In a small servo the control board stands on edge in a metal bay and is bonded only at its head, so its lower edge, 12.6 mm long and 0.8 mm thick, needs support against vibration that barely pushes on the bond. That edge ends 1 mm above the bay's flat floor, which measures 13.2 × 8.4 mm with 2.5 mm corner radii, and runs lengthwise 1.4 mm off the floor's centreline. The support must stay in place while the bay is slid over the board, and 3,000 are used a year.

A 1 mm gap has to be filled with light pressure whatever the tolerances, so I use self-adhesive foam 1.5 mm thick. The board squeezes it by a third.

The pad is 11 × 7 mm. That leaves 1.1 mm at the ends and 0.7 mm at the sides of the floor, so it can be placed by hand without riding up the walls. It also reaches well past the board's line, which lies 1.4 mm off centre. Corners of R2 keep the gap open at the floor's rounded corners, where square ones would leave only 0.2 mm.

The outline is flat and simple, so it is die cut from sheet. The adhesive holds it to the floor during assembly.

CAD program (CadQuery, mm):

```python
"""Board pad."""

import cadquery as cq

PAD_L, PAD_W, PAD_T, PAD_R = 11, 7, 1.5, 2  # the heel squeezes it by a third

# self-adhesive foam
result = (
    cq.Workplane("XY")
    .rect(PAD_L, PAD_W)
    .extrude(PAD_T)
    .edges("|Z")
    .fillet(PAD_R)
)
```
